The hatch over a drone's electronics needs something to sit on, because the skin round its opening is formed sheet only 1 mm thick. Design that seat. It is bonded inside the skin.

The opening is 168 mm wide and 113 long, corners 16, from y 427 to 540, in a domed surface; y runs aft from a point 5 mm behind the tip of the nose. The hatch is 1.6 mm thick and lies flush. Under its edge goes foam tape 6 mm wide and 3 thick, which should end up 2 mm thick. Two hooks at its rear edge, at x ±45 and 16 mm wide, reach 4 mm under your part. Two M3 screws come down at (±48, 433).

At (42, 438) a coil spring, 7 mm outside and 5.6 inside, pushes the hatch up with 12 N when it is compressed to 11 mm. It must stay put when the hatch is off. A circuit board of 96 x 84 mm has to lift out through the middle. Some rain will get in. 60 aircraft a year.

I print this ring in PA12 powder: it has to follow a domed skin and carry bosses and a cup, and at 60 a year no mould pays.

Outside the opening it laps the skin by 7 mm for the glue. Inside, a ledge 10 mm wide and 1.2 thick lies 3.6 mm below the outside: 1.6 for the hatch and 2 for the squeezed tape. That leaves a clear opening of 148 x 93 mm, less 6 mm at the spring's cup, which is still enough for the board. At the rear edge the hatch's hooks catch under the thin ledge.

The ledge is too thin for a thread, so a 7.4 mm boss hangs below it at each screw, with a 4 mm hole for a heat-set M3 insert. The spring stands in a cup of 10 mm outside, whose floor is 12.6 mm below the skin's surface, so the spring has its 11 mm under the closed hatch. A 5.4 mm pip centres the last coil, which is potted round it. A 2 mm hole drains the cup.

CAD program (CadQuery, mm):

```python
"""Rear frame."""

import math
import cadquery as cq

ROOT = 280
ROOT_NOSE, ROOT_CHORD = 73, 356
FLARE = 14
WING_TOP, WING_BOTTOM = 0.055, 0.057  # of the chord
SKIN = 1.0
BOND = 0.15  # glue line
BODY = [(0, -5, 807, 72, 65, 0), (40, -3.5, 799, 71, 64.5, 0), (80, 2, 773, 68, 63, 0), (120, 10, 730, 63, 60, 0), (160, 21, 668, 55.5, 54, 0),
        (190, 31, 604, 46, 46, 0.05), (215, 41, 535, 35.5, 36, 0.3), (235, 50, 488, 27.5, 28, 0.6), (255, 59.5, 457, 22.5, 23.3, 0.87),
        (ROOT, ROOT_NOSE, ROOT_NOSE + ROOT_CHORD + FLARE, ROOT_CHORD * WING_TOP, ROOT_CHORD * WING_BOTTOM, 1), (305, 86, 442, 19.5, 20, 1)]
STEPS = (0, 0.14, 0.28, 0.42, 0.56, 0.7, 0.8, 0.9, 1)
PROFILE = {"body": (0, 0.26, 0.53, 0.8, 0.99, 0.91, 0.67, 0.35, 0), "wing": (0, 0.31, 0.61, 0.88, 1, 0.79, 0.52, 0.24, 0)}
REAR_HATCH = dict(half=84, front=427, rear=540, r=16)
HATCH_SCREWS = [(-48, 433), (48, 433)]
HATCH_WALL = 1.6
RECESS = 3.6
LEDGE_T = 1.2
FRAME_LAP = 7
LEDGE = 10
POP_AT = (42, 438)  # a spring beside one screw raises the freed edge of each hatch
POP_SPRING, POP_CUP_D = dict(wire=0.7, outer=7, active_coils=7, free_length=21, fitted_length=11), 10  # 12 N
NUT_BOSS_D = 7.4
NUT_BOSS_L = 5.5
THIN = 1.2  # wall of the printed boxes
SLOT_PLAY = 0.2
INSERT = {3: (4, 4), 4: (5, 6)}  # heat-set inserts: hole, length


def spaced(a, b, count):
    return [a + (b - a) * k / (count - 1) for k in range(count)]


def curve(xs, ys):
    """The natural cubic spline through a table, as a function."""
    n, h = len(xs), [b - a for a, b in zip(xs, xs[1:])]
    m, gain = [0.0] * n, [0.0] * n
    for i in range(1, n - 1):
        pivot = 2 * (h[i - 1] + h[i]) - h[i - 1] * gain[i - 1]
        gain[i] = h[i] / pivot
        m[i] = (6 * ((ys[i + 1] - ys[i]) / h[i] - (ys[i] - ys[i - 1]) / h[i - 1]) - h[i - 1] * m[i - 1]) / pivot
    for i in range(n - 2, 0, -1):
        m[i] -= gain[i] * m[i + 1]

    def at(x):
        i = min(max(sum(knot <= x for knot in xs) - 1, 0), n - 2)
        a, b = (xs[i + 1] - x) / h[i], (x - xs[i]) / h[i]
        return a * ys[i] + b * ys[i + 1] + ((a**3 - a) * m[i] + (b**3 - b) * m[i + 1]) * h[i] ** 2 / 6

    return at


def curves(rows):
    """One spline for each column of a table, over its first column."""
    first, *others = zip(*rows)
    return [curve(first, column) for column in others]


SHAPE = {key: curve(STEPS, heights) for key, heights in PROFILE.items()}
BODY_LINES = curves([(-row[0], *row[1:]) for row in BODY[:0:-1]] + BODY)


def body(x, u):
    """(y, z) on the top of the body's outside at station x. u runs from nose to tail."""
    nose, tail, top, _, share = (line(x) for line in BODY_LINES)
    rise = (1 - share) * SHAPE["body"](u) + share * SHAPE["wing"](u)
    return nose + (tail - nose) * u * u, top * rise + SKIN


def under(x, u, depth):
    """(y, z) at a depth under the outside, measured square to it."""
    (y, z), (ya, za), (yb, zb), (yx, zx) = body(x, u), body(x, u - 1e-4), body(x, u + 1e-4), body(x + 0.01, u)
    run = math.hypot(yb - ya, zb - za)
    ny, nz = (zb - za) / run, -(yb - ya) / run
    depth *= math.hypot(1, ((yx - y) * ny + (zx - z) * nz) / 0.01)
    return y + ny * depth, z + nz * depth


def height(x, y):
    """z of the outside over a point of the plan."""
    low, high = 0.0, 1.0
    for _ in range(18):
        u = (low + high) / 2
        at, z = body(x, u)
        low, high = (u, high) if at < y else (low, u)
    return z


def on_skin(x, y):
    """A workplane on the outside, with z pointing out of it."""
    slope_x = height(x + 1, y) - height(x - 1, y)
    slope_y = height(x, y + 1) - height(x, y - 1)
    return cq.Workplane(cq.Plane(origin=(x, y, height(x, y)), xDir=(2, 0, slope_x), normal=(-slope_x, -slope_y, 2)))


BACK = (-205, 205, 0.17, 0.9)


def section(x, depth, start, end, count=13):
    """The outline at station x of what lies deeper than depth."""
    points = [cq.Vector(x, *under(x, u, depth)) for u in spaced(start, end, count)]
    top = cq.Edge.makeSpline(points, parameters=list(range(count)))
    a, b = points[0], points[-1]
    corners = [b, cq.Vector(b.x, b.y, -30), cq.Vector(a.x, a.y, -30), a]
    return cq.Wire.assembleEdges([top, *[cq.Edge.makeLine(p, q) for p, q in zip(corners, corners[1:])]])


def core(depth):
    """All that lies deeper than depth under the back."""
    x0, x1, start, end = BACK
    return cq.Solid.makeLoft([section(x, depth, start, end) for x in spaced(x0, x1, 5 + round((x1 - x0) / 22))])


def hatch_prism(grow=0):
    """The hatch's outline in plan, drawn up and down through the whole aircraft."""
    half, front, rear, r = REAR_HATCH.values()
    return (
        cq.Workplane("XY", origin=(0, (front + rear) / 2, 0))
        .box(2 * (half + grow), rear - front + 2 * grow, 200)
        .edges("|Z")
        .fillet(r + grow)
    )


# the ledge under the hatch's edge and the lap under the skin
frame = (
    hatch_prism(FRAME_LAP)
    .cut(hatch_prism(-LEDGE))
    .intersect(cq.Workplane(obj=core(SKIN + BOND)))
    .cut(cq.Workplane(obj=core(RECESS + LEDGE_T)))
)

for at in HATCH_SCREWS:
    frame = frame.union(on_skin(*at).workplane(offset=1 - RECESS).circle(NUT_BOSS_D / 2).extrude(-(NUT_BOSS_L + 1.6)))

pop_seat = -HATCH_WALL - POP_SPRING["fitted_length"]
spring_bore = POP_SPRING["outer"] - 2 * POP_SPRING["wire"]
cup = on_skin(*POP_AT).workplane(offset=pop_seat - THIN).circle(POP_CUP_D / 2).extrude(POP_SPRING["fitted_length"])
spring_room = on_skin(*POP_AT).workplane(offset=pop_seat).circle(POP_SPRING["outer"] / 2 + 0.3).extrude(POP_SPRING["fitted_length"])
pip = on_skin(*POP_AT).workplane(offset=pop_seat).circle((spring_bore - SLOT_PLAY) / 2).extrude(2)
pip_hole = on_skin(*POP_AT).workplane(offset=pop_seat).circle(1).extrude(3, both=True)
frame = frame.union(cup).cut(spring_room).union(pip).cut(pip_hole)  # the spring's last coil is potted round the pip

# room for the hatch
frame = frame.cut(hatch_prism().cut(cq.Workplane(obj=core(RECESS))))

for at in HATCH_SCREWS:
    frame = frame.cut(
        on_skin(*at).workplane(offset=-RECESS - LEDGE_T / 2).circle(INSERT[3][0] / 2).extrude(3 * NUT_BOSS_L / 2, both=True)
    )

result = frame
```
